A charging station guides its robot home with two infrared LEDs on a circuit board. A light shield must give each LED its own zone, so the robot can steer between them.
- Datum: the middle of the line through both LEDs, on the board's front face. The LEDs lie 26 mm to each side.
- The inner edge of each shadow must run straight ahead from its LED, 52 mm apart, as the robot's two receivers are.
- The board is 1.6 mm thick and has two holes of 2.1 mm on the same line, 32 mm to each side.
- The board's lower edge lies 6.5 mm below the line.
- A panel that passes infrared stands 11.8 mm ahead of the board.
- No light may leak round the sides.
- Yearly need: 60,000.

Straight shadow edges need an opaque edge exactly ahead of each LED. One hood with a single window does that for both: the window is 52 mm long, so each of its ends stands over an LED, which can then shine only across toward the other side.

The hood is black ABS, injection moulded and open toward the board. It is 63 mm long, 68 mm over its peg lugs, 11.4 mm high and 11 mm deep. The depth uses the room before the panel and leaves 0.8 mm. A front wall of 1.3 mm keeps the window's edge thin, and side walls of 1.3 mm or more stop stray light.

Two 2 mm pegs enter the board's holes and set the window's place against the LEDs. They pass through the board and end in a 1 mm taper that finds the hole. A drop of glue holds the hood, as nothing pulls on it.

The model, in CadQuery:

```python
"""Beacon mask. A black hood on the station's board. An LED lies under each end of its window and so lights only the way across:
the two shadows' edges run straight ahead, as far apart as the robot's docking sensors.
The origin lies on the board's back face, 18.5 above the line through the LEDs and 1.6 behind the brief's datum; y points up, z toward the panel"""

import cadquery as cq

DRAFT = 0.6
EYE_X = 26
BOARD_T = 1.6
BEACON_Y, MASK_DEPTH, MASK_HIGH, MASK_PEG_X, MASK_PEG_D = -18.5, 11, 11.4, 32, 2.1  # on the board


def tile(w, h, r):
    return cq.Sketch().rect(w, h).vertices().fillet(r)


def level(z):
    """A workplane centred on the beacon."""
    return cq.Workplane("XY", origin=(0, BEACON_Y, z))


MASK_PEGS = [(MASK_PEG_X, 0), (-MASK_PEG_X, 0)]  # from the beacon's centre

front = BOARD_T + MASK_DEPTH

hood = level(BOARD_T).placeSketch(tile(2 * MASK_PEG_X - 1, MASK_HIGH, 2)).extrude(MASK_DEPTH, taper=DRAFT)
bosses = level(BOARD_T).pushPoints(MASK_PEGS).circle(4.2 / 2).extrude(MASK_DEPTH, taper=DRAFT)
cavity = (
    level(BOARD_T)
    .placeSketch(tile(2 * MASK_PEG_X - 4.4, MASK_HIGH - 2.6, 0.8))
    .extrude(MASK_DEPTH - 1.3, taper=DRAFT)
)
window = level(front - 1.3).rect(2 * EYE_X, MASK_HIGH - 3).extrude(1.3)
pegs = level(0).pushPoints(MASK_PEGS).circle((MASK_PEG_D - 0.1) / 2).extrude(BOARD_T)
tips = level(0).pushPoints(MASK_PEGS).circle((MASK_PEG_D - 0.1) / 2).extrude(-1, taper=20)

result = hood.union(bosses).cut(cavity).cut(window).union(pegs).union(tips)
```
